If a servo's sensor fails, something has to stop the output before it overruns. This piece turns with the output shaft and meets two plastic faces (PA6-GF30) in the cover, 95 degrees either side of centre, at up to 0.59 N m.

Origin: shaft axis, at the top of the gear wheel below. The shaft is a 3.2 mm square with corners rounded to 4 mm diameter. The space between wheel and shim (6 mm outside diameter) is 1.5 mm high, and the piece must fill it.

The cover's track has an outer radius of 5.05 mm, and its stop faces, 1.2 mm past the 95-degree radii, begin at radius 4.03 mm and z 0.35. On the opposite side a pinion of 3.2 mm diameter, 5.85 mm from the axis, reaches up to z 0.35 with its end play. The piece slides on from below, in grease. 100,000 are wanted annually.

A flat plate with one lug does it. It is pierced and blanked from 1.5 mm DC01 strip, so its thickness fills the gap with no further work.

The lug reaches 4.95 mm, 0.1 mm short of the track's wall, to give the plastic as much bearing area as there is. At stall it pushes 0.59 N m / 4.3 mm = 137 N. About 0.7 mm out from the hub, on a lug 2.4 mm wide, that bends the root at some 70 MPa. Mild steel needs no hardening for it.

The plastic is the weak side. The lug meets it over 0.95 mm of its length and, above z 0.35, 1.15 mm of its thickness: 137 N on 1.09 mm² is about 125 MPa. Damp PA6-GF30 fails at some 110 MPa, and at less when warm, so a stall would crush stop faces of it. The track leaves the lug no room for more bearing area, so the cover's designer is asked to mould the cover in polyarylamide with 50% glass, which bears some 250 MPa, twice the load. The stop withstands a stall only with that cover; the plate's sizes suit it as they are.

The hub is 7.2 mm across: it stays inside the stop faces and clears the pinion by 0.65 mm. R 0.25 mm fillets join it to the lug.

The square hole is 3.24 mm, a slip fit. Wheel and shim shut the plate in, so it needs no press.

The part in CadQuery (millimetres):

```python
"""Stop cam."""

import cadquery as cq

INSIDE_ROUND = 0.25
CAM_D = 7.2
CAM_L = 1.5
CAM_PLAY = 0.04
LUG_W = 2.4
LUG_REACH = 4.95
BEARING_BORE = 4
JOURNAL_D = BEARING_BORE  # k5
DRIVE_SQUARE = 3.2


def drive_square(length, undersize=0):
    """The square on the output shaft; the journal's round is left on its corners."""
    journal = cq.Workplane("XY").circle((JOURNAL_D - undersize) / 2).extrude(length)
    square = (
        cq.Workplane("XY")
        .rect(DRIVE_SQUARE - undersize, DRIVE_SQUARE - undersize)
        .extrude(length)
    )
    return journal.intersect(square)


def cam_body():
    """Hub and lug of the stop cam; at mid-travel the lug points away from the gears."""
    lug = (
        cq.Workplane("XY")
        .center(-LUG_REACH / 2, 0)
        .rect(LUG_REACH, LUG_W)
        .extrude(CAM_L)
        .intersect(cq.Workplane("XY").circle(LUG_REACH).extrude(CAM_L))
    )
    inside_corners = cq.selectors.BoxSelector(
        (-CAM_D / 2, -LUG_W, 0), (0, LUG_W, CAM_L)
    )
    return (
        cq.Workplane("XY")
        .circle(CAM_D / 2)
        .extrude(CAM_L)
        .union(lug)
        .edges("|Z")
        .edges(inside_corners)
        .fillet(INSIDE_ROUND)
    )


result = cam_body().cut(drive_square(CAM_L, -CAM_PLAY))
```
